- Job: holds four heat pipes against a processor's lid and takes the clamping load of a cooler.
- Datum: centre of the contact face; x along the pipes, z up.
- Pipes: soft copper, 6 mm round, straight for 36 mm in x, at y = ±3.75 and ±11.25. They may be pressed out of round, and must end flush with the contact face and touch the lid.
- Two steel arms lie with their undersides at z = 8. Each is held by two M3 screws from below, at x = ±11, y = ±23; head 2.4 high, on a 0.8 lock washer. Nothing may stand below z = 0.
- Load: up to 54 N down at each of four points x = ±39, y = ±39, through the arms.
- Heat: 120 W; lid up to 75 °C.
- 100,000 a year.

The pipes lie parallel and straight, so one section serves the whole length: a 6063-T6 extrusion, sawn to 35 mm.

Each groove is a 6.5 mm circle cut off at the contact face, which leaves a mouth of 6. A round pipe just enters. Pressed flat, it swells behind the lips and holds itself, since the D-shaped groove has nearly the pipe's girth of 18.8 mm. Lands and pipes are then skimmed in one cut, so they share one plane. Between grooves 1 mm of metal remains.

The block is 36 wide and 8 high. Wings 4 thick widen it to 56 for the arm screws. Washer and head take 3.2 below the wing, so they end 0.8 above the lid's plane. Two springs load a wing with 108 N at 21 mm from its root: 108 x 21 / (35 x 4² / 6) = 24 MPa, which is low for this alloy. The 3.4 holes are drilled last.

CAD program (FreeCAD, mm):

```python
"""Base."""

import FreeCAD as App
import Part
from FreeCAD import Vector

PIPE_PITCH = 7.5
PIPE_Z = 1.25
PIPE_BED = 6.5
WIDE_LEG, NARROW_LEG = 42, 36
PIPES = [(leg, (k - 1.5) * PIPE_PITCH) for k, leg in enumerate([WIDE_LEG, NARROW_LEG] * 2)]
BASE_L, BASE_FACE, BASE_W, BASE_H, WING_T = 35, 36, 56, 8, 4
ARM_SCREW_X = 11
ARM_SCREW_Y = 23
M3_CLEAR = 3.4

wings = Part.makeBox(
    BASE_L, BASE_W, WING_T, Vector(-BASE_L / 2, -BASE_W / 2, BASE_H - WING_T)
)

pipe_beds = [
    Part.makeCylinder(PIPE_BED / 2, BASE_L, Vector(-BASE_L / 2, y, PIPE_Z), Vector(1, 0, 0))
    for _, y in PIPES
]

screw_holes = [
    Part.makeCylinder(M3_CLEAR / 2, BASE_H, Vector(x, y, 0))
    for x in (-ARM_SCREW_X, ARM_SCREW_X)
    for y in (-ARM_SCREW_Y, ARM_SCREW_Y)
]

base = Part.makeBox(BASE_L, BASE_FACE, BASE_H, Vector(-BASE_L / 2, -BASE_FACE / 2, 0))
base = base.fuse(wings).removeSplitter()
long_edges = [
    e for e in base.Edges
    if e.BoundBox.XLength > BASE_L / 2 and e.CenterOfMass.z > WING_T / 2
]
base = base.makeFillet(0.8, long_edges)
base = base.cut(pipe_beds + screw_holes)

result = base
Part.show(result)
```
